On a small swivel caster, the fork hangs on a central pin under a ball race. I need the piece between the pin's head and the fork. Datum: the underside of the fork's crown, measured downward.

The crown is flat from the edge of its 5.2 mm hole out to 5.6 mm radius. Beyond that the pressed ball groove bulges down, by 0.9 mm at its deepest, at 8 mm radius. The pin is 5 mm thick, and the upper face of its 8.5 mm head sits at 1.1 mm.

The roller trails behind the swivel, so the load tries to tilt the fork and pulls it down on this piece with up to 3 N. The fork must still swivel freely. Dusty indoor floors. One per caster, 20,000 a year.

There is 1.1 mm between the crown and the pin's head. A 0.8 mm sheet leaves 0.3 mm of play, enough to swivel freely while the tilt stays small. With 3 N to carry, plain DC01 steel is ample. It is blanked, dished and pierced, then zinc-plated.

The middle is flat to 4.5 mm radius, so it meets the flat part of the crown and fully covers the pin's head. From there the rim slopes down at 25° to a diameter of 14 mm. A flat disc of that size would hit the bulge of the ball groove; the slope passes under it with about 0.5 mm to spare, or 0.2 mm when the fork rests on the cup. The dish also stiffens the thin sheet.

The hole is 5.1 mm, a slip fit on the 5 mm pin, so the cup stays centred.

CAD program (OpenSCAD, mm):

```openscad
// Retaining cup. z runs up from the floor; the underside of the fork's crown lies at z = 29.8.

$fn = 96;

play = 0.2;  // the hole is half of play wider than the pin
cut_play = 0.3;  // the gap between crown and cup
plate_z = 45;
standoff_l = 12;
caster_top_z = plate_z - standoff_l;
caster_t = 1;
ball_d = 3;
race_depth = 0.9;
ball_z = caster_top_z - caster_t + race_depth - ball_d / 2;
fork_top_z = ball_z - ball_d / 2 + race_depth;
cup_d = 14;
cup_flat_d = 9.6;
cup_t = 0.8;
cup_flare = 25;
cup_bend_r = 1.5;
cup_z = fork_top_z - caster_t - cut_play - cup_t;
king_d = 5;

bend_steps = 8;

// Points of the bend at radius r, from the flat to the flare.
function bend(r) = [
    for (i = [0 : bend_steps])
        let (a = cup_flare * i / bend_steps)
        [cup_flat_d / 2 - cup_bend_r * tan(cup_flare / 2) + r * sin(a),
         cup_z - cup_bend_r + r * cos(a)]
];

function reversed(points) = [for (i = [len(points) - 1 : -1 : 0]) points[i]];

// The dished washer out to radius, pierced by a hole of hole_r.
module cup_form(radius, hole_r) {
    drop = (radius - cup_flat_d / 2) * tan(cup_flare);
    rotate_extrude()
        polygon(concat(
            [[hole_r, cup_z]],
            bend(cup_bend_r),
            [[radius, cup_z - drop],
             [radius, cup_z - drop + cup_t / cos(cup_flare)]],
            reversed(bend(cup_bend_r + cup_t)),
            [[hole_r, cup_z + cup_t]]
        ));
}

cup_form(cup_d / 2, (king_d + play / 2) / 2);
```
